A drum-grounding clamp needs a hand screw that cuts through paint and rust on a steel rim, 20 times a day, in damp air. Measured from the outer face of the clamp's boss, it runs through a 5/16-24 UNF thread 10.8 mm deep and must reach a jaw 30.5 mm away on its axis, while the knob's underside stays at least 15 mm off the boss for gloved fingers. The plastic knob is moulded round its other end, with a hub 18.5 mm across and room for 22 mm of length, and passes on 2 N m and some outward pull; the thrust reaches 2.5 kN, and 5,000 screws are made a year.

The point must stay sharp and the shank must not rust, so the screw is 420 stainless, hardened through and passivated. Thrust alone is mild: 2.5 kN on the 34.6 mm² thread root is 72 MPa.

The point is a 90° cone with a 0.6 mm flat, as a perfect tip would chip. The shank is 49.5 mm long, which reaches the jaw and leaves 19 mm under the knob.

The drive end is a cold-headed hexagon, 8.5 mm across flats and 17 mm long, whose flats carry the 2 N m into the plastic. A hexagon alone could pull out, so a groove 3 mm wide is turned down to 6.5 mm diameter, and the plastic fills it. The thread is rolled, and all forming comes before hardening.

The part in build123d (millimetres):

```python
"""Clamp screw. The knob's face lies on z = 0, the point toward -z."""

from build123d import *

CLAMP_D = 5 / 16 * IN
HEX_AF = 8.5
HEX_L, GROOVE_D, GROOVE_W, GROOVE_Z = 17, 6.5, 3, 10.5  # a turned groove anchors the hexagon in the knob
SCREW_L = 49.5
POINT_FLAT = 0.6  # hard 90 degree point
UNDER_FACE = (Align.CENTER, Align.CENTER, Align.MAX)

with BuildPart() as screw:
    with BuildSketch():
        RegularPolygon(HEX_AF / 2, 6, major_radius=False)
    extrude(amount=HEX_L)
    with BuildSketch(Plane.XY.offset(GROOVE_Z)):
        Circle(HEX_AF)
        Circle(GROOVE_D / 2, mode=Mode.SUBTRACT)
    extrude(amount=GROOVE_W, mode=Mode.SUBTRACT)
    Cylinder(CLAMP_D / 2, SCREW_L, align=UNDER_FACE)
    chamfer(screw.edges().sort_by(Axis.Z)[0], (CLAMP_D - POINT_FLAT) / 2)

result = screw.part
```
